We need the piece that closes the front of a servo motor, carries its shaft seal and clamps the front bearing's outer ring. Heights are from the motor's mounting face, positive toward the load.

It sits in a recess of 109.5 bore, open at z = 3, with its floor at z = -5. Below that is a 90 mm bore with the bearing's front face at z = -7.5; some bearings are 0.12 mm narrower. An O-ring of 1.5 mm cord lies in a groove of that bore, z = -5 to -7, and needs a round face inside it. Four M4 threads stand in the floor at radius 49.5, on the diagonals.

The seal is 40 × 62 × 7 with its front face at z = 2.5. A circlip, about 52 mm across when opened, must pass through afterwards. Outward thrust is 980 N. Oil splashes the front. Nothing may stand above z = 3. Yearly need: 6,000.

The holder must press on the bearing and not on the recess floor. Its back therefore stands at z = -4.7, 0.3 mm clear, and 0.18 mm is left with the narrowest bearing. The spigot, 89.85 mm outside and 82 inside, reaches the outer ring and backs the O-ring.

The seal seat is 62 mm with a floor at z = -4.5. The hole through it is 54 mm, so the circlip passes. The rim has 0.15 mm of play, which keeps the seal within 0.08 mm of the axis.

Low-head M4 screws leave 4.4 mm of metal under their heads. At 1.5 N m each pulls about 1.9 kN, 7.5 kN together, well over the thrust.

A380 is pressure die-cast because the shape is mostly thin wall. Eight front pockets, 4.5 mm deep, and cores behind the spokes take out thick metal. Rim, spigot and seal seat are turned.

The model, in build123d:

```python
"""Seal holder."""

import math
from build123d import *

STOCK = 0.6
DRAFT = 1.5  # outside faces and bores
CORE_DRAFT = 3  # the cores behind the spokes, and the hole under the seal
LEAD = 0.5  # lead-in chamfers
PILOT_H = 3
HOLDER_D, HOLDER_SEAT_D, HOLDER_SEAT_Z = 108.8, 109.5, -5
HOLDER_BACK = HOLDER_SEAT_Z + 0.3  # it bears on the bearing, also on the narrowest, and not on the floor of its seat
HOLDER_LAND_Z = -2.5  # where the land on its rim ends
HOLDER_FIT = 0.15  # play of its rim and its spigot: the seal lies within 0.08 of the axis
HOLDER_SPIGOT_BORE, HOLDER_LIP_D, HOLDER_LIP_Z = 82, 54, -6.5
POCKET_R0, POCKET_R1, POCKET_SPOKE, POCKET_RIB, POCKET_DEPTH, POCKET_DRAFT = 34, 51, 22, 2.5, 4.5, 22
KEEPER_SCREW_R, KEEPER_SCREW_ANGLE = 49.5, 45
HOLDER_NOTCH_W = 12
HOLDER_NOTCH_FLOOR = -0.3  # low heads leave thick floors under the screws, which have thread lock and are tightened to 1.5 N m
SEAL_D, SEAL_W, SEAL_FACE = 62, 7, 2.5  # shaft seal 40 x 62 x 7; its spring side faces the load, whose oil it keeps out
M4_HOLE = 4.5
FRONT_BEARING, FRONT_BEARING_Z = (40, 90, 23), -30.5


def polar(r, angle):
    return r * math.cos(math.radians(angle)), r * math.sin(math.radians(angle))


def four(r, angle):
    """Four places, a quarter turn apart."""
    return [polar(r, angle + 90 * k) for k in range(4)]


def lean(depth, angle=DRAFT):
    """How far a drafted wall moves over its depth."""
    return abs(depth) * math.tan(math.radians(angle))


def profile(points, plane=Plane.XZ):
    """A closed outline through points; a third number rounds that corner. On XZ it is the section of a round piece."""
    with BuildSketch() as outline:
        with BuildLine():
            Polyline(*[p[:2] for p in points], close=True)
        make_face()
        for x, y, radius in (p for p in points if len(p) > 2):
            fillet(outline.vertices().sort_by_distance((x, y, 0))[0], radius)
    return plane * outline.sketch


KEEPER_SCREWS = four(KEEPER_SCREW_R, KEEPER_SCREW_ANGLE)
FRONT_BEARING_FACE = FRONT_BEARING_Z + FRONT_BEARING[2]


def holder_cores():
    """The spokes are cored out from behind"""
    with BuildPart() as cores:
        with BuildSketch(Plane.XY.offset(HOLDER_LIP_Z)):
            with PolarLocations(POCKET_R0 + 2.5, 4, KEEPER_SCREW_ANGLE):
                SlotOverall(POCKET_SPOKE - 2, 6, rotation=90)
        extrude(amount=-HOLDER_LIP_Z - 0.5, taper=CORE_DRAFT)
        fillet(cores.edges().group_by(Axis.Z)[-1], 1)
    return cores.part


def seal_holder_casting():
    back, end, floor = HOLDER_BACK - STOCK, FRONT_BEARING_FACE - STOCK, SEAL_FACE - SEAL_W + STOCK
    rim, spigot, bore, seat, lip = HOLDER_SEAT_D / 2 + STOCK, FRONT_BEARING[1] / 2 + STOCK, HOLDER_SPIGOT_BORE / 2, SEAL_D / 2 - STOCK, HOLDER_LIP_D / 2
    with BuildPart() as holder:
        revolve(profile([(lip, HOLDER_LIP_Z), (bore - 0.5, HOLDER_LIP_Z), (bore, end), (spigot - lean(end - back), end), (spigot, back), (rim, back),
                         (rim - lean(HOLDER_LAND_Z - back), HOLDER_LAND_Z), (HOLDER_D / 2, HOLDER_LAND_Z), (HOLDER_D / 2 - lean(PILOT_H - HOLDER_LAND_Z), PILOT_H, 0.5),
                         (seat + lean(SEAL_W), PILOT_H), (seat, floor), (lip + lean(HOLDER_LIP_Z - floor, CORE_DRAFT), floor)]), Axis.Z)
        with BuildSketch(Plane.XY.offset(PILOT_H)) as pockets:
            Circle(POCKET_R1)
            Circle(POCKET_R0, mode=Mode.SUBTRACT)
            for width, angle in ((POCKET_RIB, 0), (POCKET_SPOKE, KEEPER_SCREW_ANGLE)):
                with PolarLocations(0, 2, angle, 180):
                    Rectangle(HOLDER_D, width, mode=Mode.SUBTRACT)
            fillet(pockets.vertices(), 3.2)
        extrude(amount=-POCKET_DEPTH, taper=POCKET_DRAFT, mode=Mode.SUBTRACT)
        fillet(holder.edges().filter_by_position(Axis.Z, PILOT_H - POCKET_DEPTH - 0.01, PILOT_H - POCKET_DEPTH + 0.01), 1)
        with BuildSketch(Plane.XY.offset(PILOT_H)):
            with PolarLocations(KEEPER_SCREW_R + 5, 4, KEEPER_SCREW_ANGLE):
                SlotCenterToCenter(10, HOLDER_NOTCH_W)
        extrude(amount=HOLDER_NOTCH_FLOOR - PILOT_H, taper=8, mode=Mode.SUBTRACT)
        add(holder_cores(), mode=Mode.SUBTRACT)
    return holder.part


def holder_back_turned():
    """The land on its rim, which centres it, and the spigot."""
    rim, spigot = (HOLDER_SEAT_D - HOLDER_FIT) / 2, (FRONT_BEARING[1] - HOLDER_FIT) / 2
    return [(rim, HOLDER_LAND_Z + 0.2), (rim, HOLDER_BACK + LEAD), (rim - LEAD, HOLDER_BACK), (spigot, HOLDER_BACK), (spigot, FRONT_BEARING_FACE + 0.3), (spigot - 0.3, FRONT_BEARING_FACE)]


HOLDER_SEAT_TURNED = [(SEAL_D / 2 + 0.3, PILOT_H), (SEAL_D / 2, PILOT_H - 0.8), (SEAL_D / 2, SEAL_FACE - SEAL_W), (HOLDER_LIP_D / 2 - 1, SEAL_FACE - SEAL_W)]

back = holder_back_turned()
with BuildPart() as holder:
    add(seal_holder_casting())
    revolve(profile([*back, (0, FRONT_BEARING_FACE), (0, -20), (HOLDER_D, -20), (HOLDER_D, back[0][1])]), Axis.Z, mode=Mode.SUBTRACT)
    revolve(profile([*HOLDER_SEAT_TURNED, (HOLDER_LIP_D / 2 - 1, PILOT_H)]), Axis.Z, mode=Mode.SUBTRACT)
    with Locations(KEEPER_SCREWS):
        Hole(M4_HOLE / 2)

result = holder.part
```
